- Carries the stator and both bearings of a drone's outrunner motor, and closes the top of its pod.
- Datum: the pod's rim at z = 0, on the motor's upright axis.
- Pod: 67 mm bore, with four radial M3 countersunk screws at z = -4.7. A controller below reaches z = -9.9.
- Stator: 28 mm bore, core from z = 6.5 to 24.5, windings from 3.5 to 27.5.
- Upper bearing 6801 (12 x 21 x 5) at z = 22 to 27, which locates the rotor. Lower bearing 6901 (12 x 24 x 6) at z = 1 to 7, which must float under a 40 N spring.
- The turning bell's magnet ring ends at z = 5.5; its spokes start at z = 30.
- Loads: 105 N upward, 3.3 N m on the stator.
- Cooling air and three 2.8 mm leads must pass down through it.
- Damp air; 800 a year.

Bearing alignment decides the process. I turn the base from 6061 and cut both bearing seats and the 66.92 mm pod register in one chucking.

A 27.94 mm tube takes the stator, bonded against a shoulder at z = 6.5. The bond sees 3,300 N mm / (14 mm x 1,583 mm²) = 0.15 MPa. A lip 1.5 mm thick above the upper bearing takes the 105 N of lift. The lower seat is 0.02 mm over size, with 0.5 mm of room above the ring. Below it there is space for a wave washer and a circlip groove.

The flange's top stands at z = 2.5, which leaves a 3 mm air gap under the magnet ring and 1 mm under the windings. Ten 8 mm holes on a 20.5 mm radius let about 500 mm² of air through, less the leads, which share one hole. The skirt is 8 mm thick where the four radial screws are tapped.

The part in FreeCAD (millimetres):

```python
"""Motor base. Here the pod's rim lies at z = 24, so each height is 24 more than in the brief."""

import math
import FreeCAD as App
import Part
from FreeCAD import Vector

POD_TOP = 24
POD_SEAT_R = 33.5
POD_SCREW_Z, POD_SCREW_ANGLES = 19.3, (45, 135, 225, 315)
MOTOR_R = 34
BASE_BOTTOM = 15
BASE_TOP = 26.5
STATOR_Z = 30.5
LOWER_BEARING_Z = 25
UPPER_BEARING_Z = 46
SEAT_FIT, WAVE_GAP, FLOAT_GAP = 0.01, 0.8, 0.5  # on diameter: M7 above, G6 below; room under and over the floating ring
CLIP_TOP = LOWER_BEARING_Z - WAVE_GAP
LOWER_SEAT, UPPER_SEAT, CLIP_GROOVE = (24 + 2 * SEAT_FIT) / 2, (21 - SEAT_FIT) / 2, (12.6, CLIP_TOP - 1.3, CLIP_TOP)  # the groove's floor, from, to
BASE_OUT = [(13.4, 52.5), (13.97, 52), (13.97, STATOR_Z), (16, STATOR_Z), (16, BASE_TOP), (MOTOR_R - 0.5, BASE_TOP), (MOTOR_R, BASE_TOP - 0.5),
            (MOTOR_R, POD_TOP), (33.46, POD_TOP), (33.46, 15.5), (33, BASE_BOTTOM)]
BASE_IN = [(25.5, BASE_BOTTOM), (25.5, 21.5), (12.3, 21.5), (LOWER_SEAT, 21.8), (LOWER_SEAT, LOWER_BEARING_Z + 6 + FLOAT_GAP),
           (10.8, LOWER_BEARING_Z + 6 + FLOAT_GAP), (10.8, 44.5), (UPPER_SEAT, 45), (UPPER_SEAT, UPPER_BEARING_Z + 5), (9.3, UPPER_BEARING_Z + 5), (9.3, 52.5)]
AIR_HOLES = 10
AIR_HOLE_R = 20.5
AIR_HOLE = 8


def half_section(points):
    """The closed half section of a round piece, ready to revolve about Z."""
    return Part.Face(Part.makePolygon([Vector(r, 0, z) for r, z in [*points, points[0]]]))


def tapped(d, depth):
    """A tapped hole down from z = 0."""
    return Part.makeCylinder(d / 2, depth + 1, Vector(0, 0, -depth))


def facing(at, way):
    """A place whose z points the given way."""
    return App.Placement(at, App.Rotation(Vector(0, 0, 1), way))


def polar(r, angle, z=0):
    return Vector(r * math.cos(math.radians(angle)), r * math.sin(math.radians(angle)), z)


base = half_section([*BASE_OUT, *BASE_IN]).revolve(Vector(0, 0, 0), Vector(0, 0, 1), 360)

cuts = [Part.makeCylinder(CLIP_GROOVE[0], CLIP_GROOVE[2] - CLIP_GROOVE[1], Vector(0, 0, CLIP_GROOVE[1]))]
for i in range(AIR_HOLES):
    cuts.append(Part.makeCylinder(AIR_HOLE / 2, BASE_TOP - BASE_BOTTOM + 2, polar(AIR_HOLE_R, i * 360 / AIR_HOLES, BASE_BOTTOM - 1)))
for a in POD_SCREW_ANGLES:
    cuts.append(tapped(3, 9).transformed(facing(polar(POD_SEAT_R, a, POD_SCREW_Z), polar(1, a)).toMatrix()))

result = base.cut(cuts)
Part.show(result)
```
